- Seals the lid of a computer case that rides outdoors on a vehicle.
- Datum: the centre of the case. The case's rim is 280 mm square outside, and only its 2 mm sheet edge meets the seal.
- The lid is a shallow pan, 282 mm square inside. Fixed stops hold it 4 mm above the rim when closed.
- The stops are 14 mm round and stand 105 mm to the front and rear of the centre. Two hand-turned locks pull the lid down there, and nowhere else. Their M6 screws pass through 6.6 mm holes in the lid and down through the stops.
- Must keep out rain, dust and spray after many openings.
- 20 a year.

With only two locks on a thin lid, the seal must be soft. Closed-cell EPDM foam 6 mm thick closes to the 4 mm gap, a squeeze of one third. Open-cell foam would soak up water and let it through. Only the rim's edge bites, about 2,200 mm². At an assumed 0.05 MPa that is 110 N, or 55 N a lock.

The gasket is one closed frame, so there is no butt joint for water to creep through. At 281.6 mm square outside it drops into the 282 mm lid and finds its own place. The opening is 256 mm square, which leaves a band 12.8 mm wide. Of this, 10 mm lies inside the rim's sheet, so the lid may sit a little off centre. The stops reach only 112 mm from the centre and stay clear.

The gasket can't seal the two lock holes, as they lie inside its opening. Left bare, they would let rain seep down the screws into the case. So the locks' designer is asked for a rubber washer under each grip, 6 mm in the bore, 18 mm outside and 1 mm thick. The locks' 20 mm screws are long enough for it, as 3.9 mm of thread still stands in each nut. Until both washers are fitted, rain can get in there, and the case mustn't go outdoors.

It is laser cut from sheet, as 20 a year don't repay a cutting die, and is glued into the lid.

The model, in OpenSCAD:

```openscad
// Lid gasket.

$fn = 96;

CASE_W = 280;
GASKET_H = 6;
CORNER_R = 3;
eps = 0.01;

// A centred square with rounded corners.
module rounded_square(size, r) {
    offset(r = r)
        square(size - 2 * r, center = true);
}

difference() {
    linear_extrude(height = GASKET_H)
        rounded_square(CASE_W + 1.6, CORNER_R);
    translate([0, 0, -eps])
        linear_extrude(height = GASKET_H + 2 * eps)
            rounded_square(CASE_W - 24, CORNER_R);
}
```
